- Carries 10.2 N m at 1,400 r/min from a motor shaft to a pump shaft, and lets the two be slightly out of line.
- All distances run along the axis from the motor's flange face.
- Motor shaft: 24 in diameter, ends at 50. Its key is 8 wide, stands 15 from the axis, and lies between 5 and 45.
- Pump shaft: ends in a flat tang 5 thick and 11 across, from 54.5 to 68.
- Room: a dry bore of 56 from 3.5 to 21, then of 38 from 21 to 68, where a shoulder narrows it to 32.
- Motor and pump are brought together blind, and the joint is greased only once.
- Quantity: 2,000 a year.

With only 4.5 mm between the shaft ends and a 38 bore around them, this has to be one solid piece; an elastic element has no room. I turn it from C45 bar, 36 in diameter and 53 long, leaving 1 mm all round.

The motor end is bored 24, with a keyway 3.3 deep. The bore is blind, so no broach can pass through; a single-point tool slots the keyway stroke by stroke. A groove at the bottom of the bore gives that tool somewhere to finish. The keyway's corners lie 15.8 mm from the axis, so a groove of 31 mm, which reaches only 15.5, would let the tool run into solid metal at both corners. At 32.5 mm the groove clears them by 0.4 mm, and still leaves a wall of 1.75 mm.

The other end has a slot 5.3 wide and 13 deep. The 0.3 mm of play lets the tang slide and tilt a little. The slot is induction hardened because the tang rubs in it at every turn, and a 1 mm lead-in finds the tang when the joint can't be seen. A 3.5 mm web separates bore and slot. The coupling floats 0.5 mm each way, so neither shaft is pushed endways.

The part in build123d (millimetres):

```python
"""Coupling. z runs from the motor toward the pump; the motor's flange face is at z = -64."""

from build123d import *

SHAFT_D = 24
SHAFT_L = 50
KEY_W = 8
MOTOR_Z = -64
COUPLING_D, COUPLING_BACK, COUPLING_FRONT, COUPLING_FLOAT = 36, -50, 3, 0.5
COUPLING_FLOOR = MOTOR_Z + SHAFT_L + COUPLING_FLOAT
KEYWAY_TOP, RUNOUT_D, RUNOUT_W, SLOT_W, SLOT_FLOOR, SLOT_LEAD = 15.3, 32.5, 4, 5.3, -10, 1  # the run-out clears the keyway's corners
TANG_R = 0.5
CUT = Mode.SUBTRACT


def turned(*profile):
    """The solid that a closed list of (diameter, z) gives about the z axis."""
    with BuildPart() as solid:
        with BuildSketch(Plane.XZ):
            with BuildLine():
                Polyline(*[(d / 2, z) for d, z in profile], close=True)
            make_face()
        revolve(axis=Axis.Z)
    return solid.part


runout = COUPLING_FLOOR - RUNOUT_W
with BuildPart() as coupling:
    add(turned((SHAFT_D + 1, COUPLING_BACK), (COUPLING_D - 1, COUPLING_BACK), (COUPLING_D, COUPLING_BACK + 0.5), (COUPLING_D, COUPLING_FRONT - 0.5),
               (COUPLING_D - 1, COUPLING_FRONT), (0, COUPLING_FRONT), (0, COUPLING_FLOOR), (RUNOUT_D, COUPLING_FLOOR), (RUNOUT_D, runout),
               (SHAFT_D, runout), (SHAFT_D, COUPLING_BACK + 0.5)))
    with Locations((0, 0, COUPLING_BACK)):  # keyway 8 x 3.3 for the motor's shaft of 24
        Box(KEYWAY_TOP, KEY_W, runout - COUPLING_BACK, align=(Align.MIN, Align.CENTER, Align.MIN), mode=CUT)
    with BuildSketch(Plane.YZ):  # the slot, and the lead-in that finds the pump's tang
        with Locations((0, SLOT_FLOOR)):
            RectangleRounded(SLOT_W, COUPLING_D, TANG_R, align=(Align.CENTER, Align.MIN))
        with Locations((0, COUPLING_FRONT)):
            RegularPolygon(SLOT_W / 2 + SLOT_LEAD, 4)
    extrude(amount=COUPLING_D, both=True, mode=CUT)

result = coupling.part
```
